A drone stands on two legs, each a strut on a long skid. This part joins the two tubes.

Datum: the skid's axis, with z up the strut's axis, which crosses it at a right angle. The skid is 16 mm outside and runs straight through. The strut is 22 mm outside, with its end at z 10 and a 3.4 mm cross hole at z 22, parallel to the skid. In use the strut leans 21° from the vertical, sideways to the skid. The ground lies 13 mm below the skid's axis, where the skid's rubber end caps touch first.

A hard landing brings 1.4 kN up from the ground at this joint. Grass, mud and damp, -10 to 45 °C. Quantity: 120 a year.

With the strut leaning 21°, the 1.4 kN landing load pushes 500 N sideways on it, about 16 N m at the tee's mouth. Milled 6061-T6 takes that with a 4 mm wall round the strut. The part needs no angled bores, because the lean is only a turn about the skid.

The lower body is 40 mm long, to hold the skid in line, with a 16.1 mm bore. Its round underside has a radius of 11.5 mm, so it stays 1.5 mm off the ground until the skid flexes, then takes the blow directly. It widens to 30 mm under the strut's boss.

The strut sits in a 22.1 mm bore from z 10 to z 32, with 2 mm of metal left above the skid. Both tubes are bonded. One M3 screw crosses the strut at z 22, clear on one side and tapped on the other.

CAD program (build123d, mm):

```python
"""Skid tee."""

import math
from collections import namedtuple
from build123d import *

CUT = Mode.SUBTRACT
STANDING = (Align.CENTER, Align.CENTER, Align.MIN)
AFT = (0, 1, 0)
FORE = (0, -1, 0)
PITCH = {2: 0.4, 2.5: 0.45, 3: 0.5, 4: 0.7}
CLEAR = {2: 2.4, 2.5: 2.9, 3: 3.4, 4: 4.5}
Holes = namedtuple("Holes", "at along d depth kind blind", defaults=("drill", False))


def polar(r, angle):
    return r * math.cos(math.radians(angle)), r * math.sin(math.radians(angle))


def level(points, z):
    return [(x, y, z) for x, y in points]


SKID_D = 16
STRUT_D = 22
TEE_D, TEE_L, TEE_R, TEE_SHOULDER, TEE_TOP, TEE_SEAT, TEE_SCREW_Z = 30, 40, 11.5, 12, 32, 10, 22
TEE_HOLES = [Holes([(0, -TEE_D / 2, TEE_SCREW_Z)], AFT, CLEAR[3], 5), Holes([(0, TEE_D / 2, TEE_SCREW_Z)], FORE, 3, 4, "tap")]


def drill(*sets):
    """Holes in the piece being built. Blind tapped and reamed ones have their pilot below them."""
    for holes in sets:
        with Locations(*[Plane(tuple(mouth), z_dir=tuple(holes.along)) for mouth in holes.at]):
            Cylinder(holes.d / 2, holes.depth, align=STANDING, mode=CUT)
            if holes.blind and holes.kind in ("tap", "ream"):
                Cylinder(pilot(holes) / 2, holes.depth + 1.5, align=STANDING, mode=CUT)


def pilot(holes):
    return round(20 * (holes.d - {"tap": PITCH.get(holes.d), "ream": 0.2}.get(holes.kind, 0))) / 20


def disc(d, z0, z1, at=((0, 0),), mode=Mode.ADD):
    with Locations(*level(at, z0)):
        Cylinder(d / 2, z1 - z0, align=STANDING, mode=mode)


def slab(w, l, z0, z1, r=0, at=((0, 0),), mode=Mode.ADD):
    with BuildSketch(Plane.XY.offset(z0)) as outline:
        with Locations(*at):
            RectangleRounded(w, l, r) if r else Rectangle(w, l)
    extrude(outline.sketch, z1 - z0, mode=mode)


with BuildPart() as tee:
    with BuildSketch(Plane.XZ):
        with BuildLine():
            x, z = polar(TEE_R, -14)
            Polyline((x, z), (TEE_D / 2, TEE_SHOULDER - 3), (TEE_D / 2, TEE_SHOULDER), (-TEE_D / 2, TEE_SHOULDER), (-TEE_D / 2, TEE_SHOULDER - 3), (-x, z))
            ThreePointArc((-x, z), (0, -TEE_R), (x, z))
        make_face()
    extrude(amount=TEE_L / 2, both=True)
    slab(TEE_D, TEE_D, TEE_SHOULDER, TEE_TOP, 11)
    disc(STRUT_D + 0.1, TEE_SEAT, TEE_TOP, mode=CUT)
    Cylinder(SKID_D / 2 + 0.05, TEE_L, rotation=(90, 0, 0), mode=CUT)
    drill(*TEE_HOLES)

result = tee.part
```
